- Carries a diaphragm pump under a drone's spray tank.
- Datum: the centre of four M5 bosses on the tank's underside, at their faces; x aft, depths downward.
- Bosses: x ±20, y ±40 mm.
- Pump: its foot faces up at 38 mm depth, with two M4 threads at x = -16, y ±14. It must be screwed on from above.
- Between the bosses hang the tank's round sump, 50 mm across, centred at x = 26 and 5 mm deep, and a suction filter, 22 mm across, along x with its axis at 24 mm depth. Both must stay free.
- The pump's suction port begins at x = -32; don't reach past it.
- The pump weighs 0.31 kg, vibrates, and sees 3 g in landing.
- Pesticide drips on it. 200 a year.

A channel with outturned tabs goes round the sump and filter and reaches the bosses in one piece of sheet. I use 1.5 mm 5052, which bends without cracking at a 1.5 mm inside radius and resists the drips once anodised.

The legs stand 55 mm apart inside, which leaves 2.5 mm on each side of the sump. The base's upper face lies at 36.5 mm, 1.5 mm under the filter. The tabs reach 49 mm from the centre and hold the boss screws.

The hanger is 58 mm long in x and so ends 3 mm short of the suction port. In a 3 g landing the pump pulls with about 9 N, which bends the base with some 6 MPa. Vibration is the thing to test.

Blank and holes are laser-cut. The tabs are bent first, then the legs.

CAD program (OpenSCAD, mm):

```openscad
/* Pump hanger. The origin is under the bosses' centre, on the underside of the base, 38 mm below the bosses' faces; z is up.

TANK's heights, HANGER_X, HANGER_Z and PUMP_FOOT_X are measured in the whole drone, where the bosses' centre is at x = -6 and their faces at z = 202.
*/

$fn = 96;
eps = 0.01;

CLEAR = [[3, 3.4], [4, 4.5], [5, 5.5]];
LEGS = [[1, 1], [-1, 1], [-1, -1], [1, -1]];
TANK = [[211, 55, 57, 22], [223, 72, 75, 31], [241, 89, 93, 41], [260, 100, 104, 46], [277, 106, 110, 48]];  // height, half length, half width, corner
TANK_BOTTOM = TANK[0][0];
TANK_BOSS_H = 9;
HANGER_X = -6;
HANGER_T = 1.5;
HANGER_W = 58;
HANGER_BEND_R = 1.5;
HANGER_Z = 164;
HANGER_HALF = 29;
HANGER_TAB = 49;
HANGER_SCREW_X = 20;
HANGER_SCREW_Y = 40;
HANGER_TOP = TANK_BOTTOM - TANK_BOSS_H;
PUMP_FOOT_X = -22;
PUMP_SCREW_Y = 14;

HANGER_SCREWS = [for (s = LEGS) [HANGER_X + s[0] * HANGER_SCREW_X, s[1] * HANGER_SCREW_Y]];
HANGER_H = HANGER_TOP - HANGER_Z;

t = HANGER_T;
h = HANGER_H;

function arc(centre, r, from, to, n = $fn / 4) =
    [for (i = [0:n]) let (a = from + (to - from) * i / n) centre + r * [cos(a), sin(a)]];

// centres of the lower and upper bends
low = [HANGER_HALF - t - HANGER_BEND_R, t + HANGER_BEND_R];
high = [HANGER_HALF + HANGER_BEND_R, h - t - HANGER_BEND_R];

half = concat(
    arc(low, HANGER_BEND_R + t, -90, 0),
    arc(high, HANGER_BEND_R, 180, 90),
    [[HANGER_TAB, h - t], [HANGER_TAB, h]],
    arc(high, HANGER_BEND_R + t, 90, 180),
    arc(low, HANGER_BEND_R, 0, -90)
);

module section() {
    polygon(concat(half, [for (i = [len(half) - 1:-1:0]) [-half[i][0], half[i][1]]]));
}

// hole through one thickness of sheet, whose underside is at the given point
module hole(d, at) {
    translate(at - [0, 0, eps])
        cylinder(d = d, h = t + 2 * eps);
}

module hanger() {
    difference() {
        rotate([90, 0, 90])
            linear_extrude(height = HANGER_W, center = true)
                section();
        for (side = [1, -1])
            hole(lookup(4, CLEAR), [PUMP_FOOT_X - HANGER_X, side * PUMP_SCREW_Y, 0]);
        for (p = HANGER_SCREWS)
            hole(lookup(5, CLEAR), [p[0] - HANGER_X, p[1], h - t]);
    }
}

hanger();
```
